The middle body of our robot wrist yaws on two stubs, front and back. This part closes its front and provides the front stub. Take the yaw axis as y, with the body's centre as origin and z toward the hand.

The body's front faces lie at y = −7.7, reach x = ±20 and end at z = 12. Between them is an opening 23 mm wide for tubes and wires. Below stands a fixed yoke with its top at z = −8, and the body yaws 20° each way over it. M3 screws come through at x = ±15.3, z = 7.8, into threads at the back of the body. A fixed cover stands in front, with its inner face at y = −11. It holds a 10 × 15 × 3 bearing whose inner race ends at 11.4 mm diameter. Four 1.5 mm steel pins cross the body along y at x = ±1.35 and ±6.2, z = 0, and need holding at this end.

Allow 100 N across the stub at stall. It works indoors, and we build 20 a year.

This is a 3 mm plate with a stub on it, so it prints flat in PLA with the stub upright and needs no supports.

The plate fills y = −7.7 to −10.7 and leaves 0.3 mm to the fixed cover. A boss of 11.4 mm bridges that gap and touches only the bearing's inner race. The stub is 9.8 mm in diameter and 3 mm long, the bearing's width. It is a loose fit, to be bedded in epoxy.

Printed upright, the stub is loaded across its layers. With 100 N at the middle of the bearing, bending is 100 × 1.5/92 = 1.6 MPa, which the layers bear easily.

The M3 heads are countersunk, because anything proud of the plate would rub on the cover. The steel pins sit in blind holes 1.6 mm deep, drilled after printing, so their ends cannot reach the cover either.

The part in CadQuery (millimetres):

```python
"""Cross plate."""

import cadquery as cq

SIDES = (1, -1)  # thumb side and little-finger side, or back and front
PLAY = 0.3  # between printed faces that move
LEAD_IN = 0.3
SLIP = 0.2
M3_CLEAR = 3.4
GUIDE_HOLE = 1.55
YAW_BEARING = {"bore": 10, "wide": 3, "race": 11.4}  # race: outside of the inner ring
WRIST_Y, PASSAGE = 11, (11.5, 7.7)  # half depth; half sizes of the way for tubes and wires
CROSS_OUT = 20
CROSS_HUB = 7.5
CROSS_TOP = 12
CROSS_SCREWS = [(side * 15.3, 7.8) for side in SIDES]
GATE_PINS = (1.35, 6.2)
GATE_PIN_IN = 1.6


def cross_outline():
    return [
        (-4, -6.3),
        (4, -6.3),
        (CROSS_OUT, 4.4),
        (CROSS_OUT, CROSS_TOP),
        (PASSAGE[0], CROSS_TOP),
        (9, 9),
        (-9, 9),
        (-PASSAGE[0], CROSS_TOP),
        (-CROSS_OUT, CROSS_TOP),
        (-CROSS_OUT, 4.4),
    ]


def gate_pins():
    return [side * x for x in GATE_PINS for side in SIDES]


def yaw_stub(side):
    r, end = (YAW_BEARING["bore"] - SLIP) / 2, WRIST_Y + YAW_BEARING["wide"]
    profile = [
        (0, WRIST_Y - PLAY),
        (YAW_BEARING["race"] / 2, WRIST_Y - PLAY),
        (YAW_BEARING["race"] / 2, WRIST_Y),
        (r, WRIST_Y),
        (r, end - LEAD_IN),
        (r - LEAD_IN, end),
        (0, end),
    ]
    return (
        cq.Workplane("XY")
        .polyline([(x, side * y) for x, y in profile])
        .close()
        .revolve(360, (0, 0), (0, 1))
    )


def make_cross_plate():
    face = PLAY - WRIST_Y
    thick = -PASSAGE[1] - face
    outer = cq.Workplane("XZ", origin=(0, face, 0))
    inner = cq.Workplane("XZ", origin=(0, -PASSAGE[1], 0))
    hub = inner.circle(CROSS_HUB).extrude(thick)
    return (
        inner.polyline(cross_outline())
        .close()
        .extrude(thick)
        .union(hub)
        .union(yaw_stub(-1))
        .copyWorkplane(inner)
        .pushPoints([(x, 0) for x in gate_pins()])
        .circle(GUIDE_HOLE / 2)
        .cutBlind(GATE_PIN_IN)
        .copyWorkplane(outer)
        .pushPoints(CROSS_SCREWS)
        .cskHole(M3_CLEAR, 2 * 3.36, 90, depth=4)
    )


result = make_cross_plate()
```
